We need 1,000 a year of a bar that presses a transformer's ferrite core down on its support. Two are used, one over each yoke. Datum: the middle of the yoke's top face.

- The yoke is 15 mm thick and 120 mm long. A rubber pad of the same outline, 2 mm thick, lies between it and the bar.
- The support below is an insulator. Its M5 threads lie at ±68 mm along the yoke and open 27 mm below the datum.
- The coil rises 30 mm above the datum and ends 0.5 mm from the yoke's inner face.
- A 10 kV terminal stands 23.5 mm inboard, from 43 mm up. Keep everything below 30 mm.
- The transformer weighs about 2 kg (estimate). Allow ten times one bar's share for a knock: 100 N upward, spread over the pad.
- Surrounding air is at -10 to 50 °C.

A metal bar here would sit on rubber and be screwed into an insulator, close to a 10 kV terminal. It would float electrically and need its own earth wire. G10 glass laminate needs none, and it is stiff enough for the span.

The part is a plain strip, 15 × 10 × 150 mm, sawn to size and drilled in a jig. Its width equals the yoke's, which keeps it off the coil. Two 5.5 mm holes, 136 mm apart, let the M5 screws pass more than 5 mm outside the core. The length leaves 4.25 mm of laminate beyond each hole.

Under 100 N spread over 120 mm, the moment at mid-span is 50 × 68 - 50 × 30 = 1,900 N·mm. The section there has 15 × 10²/6 = 250 mm³, so the stress is 7.6 MPa. The bar bends by less than 0.2 mm. The pad gives less than 0.05 mm under 100 N, so it presses harder toward its ends, which only eases the bar.

The screws can load the bar far more than a knock does, as only rubber resists them. At 5 N·m, usual for M5 in steel, each pulls with about 5,000 / (0.2 × 5) = 5,000 N. The pad ends 8 mm inside the screw, so the moment is at least 5,000 × 8 = 40,000 N·mm. That makes 160 MPa and a bow of about 3 mm. Turn each screw only a quarter turn, 0.2 mm, after the bar touches the pad. Even on a pad that did not give, 5,000 N would draw the bar down by about 0.9 mm at the screws, so 0.2 mm brings at most 0.2/0.9 of that load: about 36 MPa and a bow of 0.7 mm, which the laminate bears.

The part in CadQuery (millimetres):

```python
"""Core clamp.

Its underside lies at z = 0, on the pad, 2 mm above the middle of the yoke's top face; y runs along the yoke.
"""

import cadquery as cq

CLEAR = {2: 2.1, 3: 3.4, 4: 4.5, 5: 5.5}
YOKE = 15
SADDLE_L = 150
CLAMP_T = 10
CLAMP_SCREW_PITCH = 136


result = (
    cq.Workplane("XY")
    .rect(YOKE, SADDLE_L)
    .extrude(CLAMP_T)
    .faces(">Z")
    .workplane(origin=(0, 0, CLAMP_T))
    .pushPoints([(0, -CLAMP_SCREW_PITCH / 2), (0, CLAMP_SCREW_PITCH / 2)])
    .hole(CLEAR[5])
)
```
